A wheel rocker on a pallet carrier is stopped by a fixed 30 mm steel peg that passes through a 39.5 mm hole in the rocker. The rocker is 12 mm thick, and the hole lies 80 mm from its pivot. Steel on steel would clatter at every floor joint, so something soft must go between.

The drive wheel, 160 mm from the pivot on the other side, needs at least 6 mm of free travel each way. On an obstacle the peg may take 12 kN, and the rocker must then stop within 4 degrees, or the motor lands on the lift. The soft part goes in with the peg, from outside, through a 34.6 mm hole. From the rocker's inner face, the peg is plain for 58 mm inward and 18 mm outward. Dry indoor use; 2,000 a year.

Six millimetres at the wheel is 3 mm at the peg. The bare gap is (39.5 - 30) / 2 = 4.75 mm, so the soft layer can be at most 1.75 mm thick.

A plain sleeve of natural rubber, 30 mm inside and 33 mm outside, is 1.5 mm thick. It leaves 3.25 mm, or 2.3 degrees, and passes the 34.6 mm hole while already on the peg.

The sleeve only quiets the contact. At 12 kN it is squeezed nearly flat, and the peg does the stopping. Even with no rubber left and 0.3 mm of play in the peg's own holes, the rocker stops at 5.05 / 80, or 3.6 degrees, inside the limit.

The length is 20 mm, which covers the 12 mm rocker with 4 mm to spare at each side. The section is constant, so the sleeve is cut from extruded tube and needs no mould. It is glued to the peg.

The model, in build123d:

```python
"""Stop buffer. z runs outward along the peg; z = 0 is the sleeve's inner end, 4 mm inward of the rocker's inner face."""

from build123d import *

ROCKER_T = 12
BUFFER_D = 33
PEG_D = 30


def rounds(points, d, z0, z1, mode=Mode.ADD):
    with Locations(*[(x, y, (z0 + z1) / 2) for x, y in points]):
        Cylinder(d / 2, abs(z1 - z0), mode=mode)


def disc(d, z0, z1):
    rounds([(0, 0)], d, z0, z1)


def holes(points, d, z0, z1):
    rounds(points, d, z0, z1, Mode.SUBTRACT)


def bore(d, z0, z1):
    holes([(0, 0)], d, z0, z1)


BUFFER_L = ROCKER_T + 8

with BuildPart() as buffer:
    disc(BUFFER_D, 0, BUFFER_L)
    bore(PEG_D, 0, BUFFER_L)

result = buffer.part
```
